- Carries a bought ball castor under a small robot car. Pupils put it on and take it off without tools, again and again.
- Datum: the car's flat underside, z = 0, up positive; the ground lies at -9 mm.
- Castor: cup Ø18, 9.5 mm high, its top edge rounded by 2.2 mm, above a rim Ø22 × 2 mm. The ball touches the ground 6.5 mm below the rim's upper face.
- The underside has a round well for the cup: Ø21 up to z = 5, then narrowing to Ø16 at z = 7. A roof shuts it at z = 7.5.
- Two Ø4.9 holes lie 16 mm either side of the well's centre and narrow to Ø4.8 at the top. Their sleeves end at z = 7.1, with free room above.
- Load: up to 65 N upward through the ball when a child leans on the car.
- Yearly need: 5,000.

The plate's thickness follows from the castor: 9 − 6.5 = 2.5 mm between the rim and the car's underside. The rim bears on the plate over a ring from 19 to 22 mm, so 65 N gives 0.7 MPa.

A collar 4.8 mm high rises into the well round the cup. Six crush ribs stand on a 17.8 mm circle and grip the 18 mm cup.

Two split pegs, 4.7 mm across, snap through the holes. Their barbs stand out 0.4 mm from the pegs, above the sleeves, and sloping backs let a hand pull them out again. Each half bends about 0.4 mm over 6.6 mm, since the barb's corners touch first. Its outer skin lies 0.69 mm from the neutral axis of the half-round section: 3 × 0.69 × 0.4 / 6.6² = 1.9 % strain. Acetal takes that repeatedly, which is why it is chosen.

The cage is injection moulded. Windows through the plate under the barbs let tool blades form them from below, so no slides are needed.

The part in CadQuery (millimetres):

```python
"""Caster cage. Its plate's top lies on z = 0. The castor is pressed in from below, between six crush ribs, until its rim bears on the plate"""

from math import radians, tan
import cadquery as cq

SIDES = (-1, 1)  # left, right
DRAFT = 0.6  # degrees; of the collar, its bore and the pegs' slots
SLOPE = tan(radians(DRAFT))
LAND = 2.8  # the part of a moulded seat that has no draft
PITCH = 8
PIN_D = 4.9
PIN_GRIP = 7.1  # the sleeves' upper end; the barbs open above it
HEIGHT = 28
LEAD_IN = 0.3
AXLE_H = HEIGHT / 2
TYRE_D = 46
CRUSH_D = 0.7
CRUSH = 0.2
CLEAR = TYRE_D / 2 - AXLE_H  # from the ground to the car's underside
CUP_D = 18
BALL_OUT = 6.5
CAGE_WALL, CAGE_PLATE, CAGE_W, CAGE_H, CAGE_PLAY = 1.2, CLEAR - BALL_OUT, 24, 4.8, 0.1
PEG_Y, PEG_D, PEG_SLOT, PEG_ROOT = 2 * PITCH, PIN_D - 0.2, 2.2, 0.8
BARB, BARB_W, BARB_H, BARB_BACK = 0.4, 2.6, 1.5, 0.3
BARB_WINDOW, SHUT_OFF = (BARB_W + 1.2, PEG_D + 3.2), 3.5  # in the plate, under the barbs; its sides' lean in degrees


def rib(length, width, height):
    """A drafted wall on z = 0; length and width hold at its top."""
    grow = 2 * height * SLOPE
    return cq.Workplane("XY").rect(length + grow, width + grow).extrude(height, taper=DRAFT)


def post(d, height):
    """A drafted round post on z = 0; d holds at its top."""
    return cq.Workplane(obj=cq.Solid.makeCone(d / 2 + height * SLOPE, d / 2, height))


def turned(points):
    """A solid of revolution about z, from (radius, z) points."""
    return cq.Workplane("XZ").polyline(points).close().revolve(360, (0, 0), (0, 1))


def barb_windows():
    """The room under the two barbs of a peg, down through the plate."""
    r = PEG_D / 2
    room = (
        cq.Workplane("XY", origin=(0, 0, -CAGE_PLATE))
        .rect(*BARB_WINDOW)
        .extrude(CAGE_PLATE + PIN_GRIP + BARB_BACK + 0.1, taper=SHUT_OFF)
    )
    return room.cut(turned([(0, -CAGE_PLATE), (r - 0.12, -CAGE_PLATE), (r - 0.02, PIN_GRIP), (r + BARB, PIN_GRIP + BARB_BACK), (r + BARB, PIN_GRIP + BARB_H), (0, PIN_GRIP + BARB_H)]))


def split_peg():
    """Snaps through a hole in the car's underside; the barbs' backs slope, so that a hand pulls the caster off again."""
    r, top = PEG_D / 2, PIN_GRIP + BARB_H
    slot = rib(2 * PEG_D, PEG_SLOT, top - PEG_ROOT).rotate((0, 0, 0), (1, 0, 0), 180).translate((0, 0, top))
    return (
        turned([(0, PIN_GRIP), (r, PIN_GRIP), (r + BARB, PIN_GRIP + BARB_BACK), (r + BARB, PIN_GRIP + BARB_BACK + 0.2), (r - 0.2, top), (0, top)])
        .intersect(cq.Workplane("XY").box(BARB_W, 2 * PEG_D, top, centered=(True, True, False)))
        .union(cq.Workplane("XY").circle(r).extrude(PIN_GRIP + 1))
        .cut(slot)
    )


r = CUP_D / 2 + CAGE_PLAY
cage = (
    cq.Workplane("XY")
    .slot2D(2 * PEG_Y + 12, CAGE_W, 90)
    .extrude(-CAGE_PLATE)
    .union(post(2 * (r + CAGE_WALL - 0.1), CAGE_H))
    .cut(post(2 * r - 0.1, CAGE_PLATE + CAGE_H).translate((0, 0, -CAGE_PLATE)))
    .cut(cq.Workplane(obj=cq.Solid.makeCone(r + LEAD_IN + 0.1, r - 0.1, LEAD_IN + 0.2)).translate((0, 0, -CAGE_PLATE)))
)

seat = CAGE_H - LAND
crush_rib = turned([(0, seat - 1.5), (0.1, seat - 1.5), (CRUSH_D / 2, seat), (CRUSH_D / 2, CAGE_H), (0, CAGE_H)]).val()
cage = cage.union(
    cq.Workplane("XY")
    .polarArray((CUP_D - CRUSH + CRUSH_D) / 2, 30, 360, 6)
    .eachpoint(lambda loc: crush_rib.moved(loc))
)

for s in SIDES:
    cage = cage.union(split_peg().translate((0, s * PEG_Y, 0)))
    cage = cage.cut(barb_windows().translate((0, s * PEG_Y, 0)))

result = cage
```
